On two motor shafts in a robot's elbow, a belt pulley shares the shaft with a spacer, because the belts run in planes 27.5 mm apart. On one motor the spacer sits between the shaft's shoulder and the pulley; on the other, between the pulley and the end washer. One design should do for both, 800 a year.

The shaft is 16 mm with a 5 mm wide key standing 2 mm out, running under spacer and pulley alike. The shoulder is 24 mm across, the pulley's hub 28 and the washer 25. An M5 end screw clamps the stack with about 6 kN. Speed reaches 5,330 rpm. The pulley is 17.5 mm long, and the shoulder's face is 44.5 mm from the shaft's end.

Length does the work: at 27.5 mm, the step between the belts, the same ring puts the pulley in either plane. With the pulley it makes a 45 mm stack, 0.5 mm more than the shaft leaves, so the washer bears on the stack and not on the shaft's end.

The ring is turned from 6061 bar. It is light at 5,330 rpm and strong enough: on the 24 mm shoulder it bears on about 210 mm², so 6 kN gives 29 MPa. The outside is 28 mm, matching the pulley's hub.

The bore is 16.1 mm, so the ring slides on easily; the pulley does the centring. A broached keyway, 5 mm wide, runs the full length to clear the key, with 0.3 mm above it. That leaves 3.7 mm of wall. Both ends are chamfered 0.5 mm.

The part in CadQuery (millimetres):

```python
"""Pulley spacer."""

import cadquery as cq

# Servomotor shaft and its key
shaft = 16
key = 5
key_out = 2

PULLEY_X = {"A4": -217.5, "A5": -245}
BELT_STEP = PULLEY_X["A4"] - PULLEY_X["A5"]
edge = 0.5

spacer = (
    cq.Workplane("XY")
    .circle(28 / 2)
    .circle((shaft + 0.1) / 2)
    .extrude(BELT_STEP)
    .faces("|Z")
    .edges()
    .chamfer(edge)
)

# DIN 6885, in a hub
keyway = cq.Workplane("XY").box(
    shaft / 2 + key_out + 0.3, key, BELT_STEP, centered=(False, True, False)
)

result = spacer.cut(keyway)
```
